A boom's hinge has a friction brake, and this part is the face that must stand still while the washer under it slips.

Measured from the vertical swing axis:
- a 25 mm pin passes through;
- below lies the friction washer, 52 mm outside and 25.2 inside, on the swinging lug;
- above, a disc spring 50 mm across presses down with 2650 N;
- the column offers a flat upright face 35 mm from the axis, 100 mm wide and centred on it;
- the boom's upright, which swings 90 degrees each way, keeps 65 mm from the axis.

Drag at the washer is 13 N m in either direction. Lost motion should stay under a quarter of a degree each way. The part must sink freely as the washer wears. It is splashed at times. Two go into each machine, so 50 a year.

Something must take 13 N m without fixing the plate in height. The column's flat face can do that if the plate leans on it, so no key or screw is needed.

I laser-cut it from 4 mm stainless 304, which needs no coating on a rubbing face. A 52 mm disc with a 25.2 bore covers the whole washer. From it the plate widens to 90 mm and ends in two toes, each 10 mm wide, cut to 36.4 mm from the axis. Between them the edge is set back 3.5 mm, so only the toes touch.

At a lever of about 40 mm a toe pushes with 13 / 0.040 = 325 N, or 8 MPa on its 10 x 4 edge. The 0.1 mm of play alone lets the plate turn about 0.13 degrees before a toe bears. But the toe's push also slides the plate back by its play on the pin, another 0.1 mm, so toes cut to 34.9 mm would let it turn 0.2 / 45 rad, or 0.255 degrees, just over the limit. Nor is a welded face exact: it can stand 1 mm nearer or farther, and dressing can't lengthen a short toe. At the farther face such toes would let the plate turn 1.2 / 45 rad, or 1.5 degrees.

So the toes are cut 1.5 mm longer, to 36.4 mm from the axis; the farthest face needs 36 mm and the nearest 34. The edge between them stays at 32.9 mm, or it would touch a near face once the toes are dressed. At assembly they are dressed until each clears the column by 0.1 mm with the plate pushed away from it against the pin, which keeps the turn at 0.13 degrees. The farthest corner is 58 mm from the axis, inside the boom's 65.

CAD program (build123d, mm):

```python
"""Pressure plate."""

from build123d import *

COLUMN_LUG_L = 35
FRICTION_D = 52
RING_BORE = 25.2
BRAKE_T, BRAKE_W, BRAKE_TOE, BRAKE_PLAY = 4, 90, 10, 0.1  # the pressure plate's toes bear on the column's flat face, so that it can't turn
BRAKE_SPARE = 1.5  # extra length on the toes, dressed away at assembly to suit the welded face
CUT = Mode.SUBTRACT


def boss(d, z0, z1, at=((0, 0),), on=Location(), mode=Mode.ADD):
    with Locations(*[on * Pos(x, y, (z0 + z1) / 2) for x, y in at]):
        Cylinder(d / 2, abs(z1 - z0), mode=mode)


def bore(d, z0, z1, at=((0, 0),), on=Location()):
    boss(d, z0, z1, at, on, CUT)


def symmetric(plane, *points):
    with BuildSketch(plane) as outline:
        Polygon(*points, *[(-x, y) for x, y in reversed(points)], align=None)
    return outline.sketch


toe, side = BRAKE_PLAY - COLUMN_LUG_L, BRAKE_W / 2
with BuildPart() as plate:
    extrude(symmetric(Plane.XY, (side - BRAKE_TOE - 2, toe + 2), (side - BRAKE_TOE, toe - BRAKE_SPARE), (side, toe - BRAKE_SPARE), (side, toe + BRAKE_TOE), (FRICTION_D / 2, 0)), BRAKE_T)
    boss(FRICTION_D, 0, BRAKE_T)
    bore(RING_BORE, 0, BRAKE_T)

result = plate.part
```
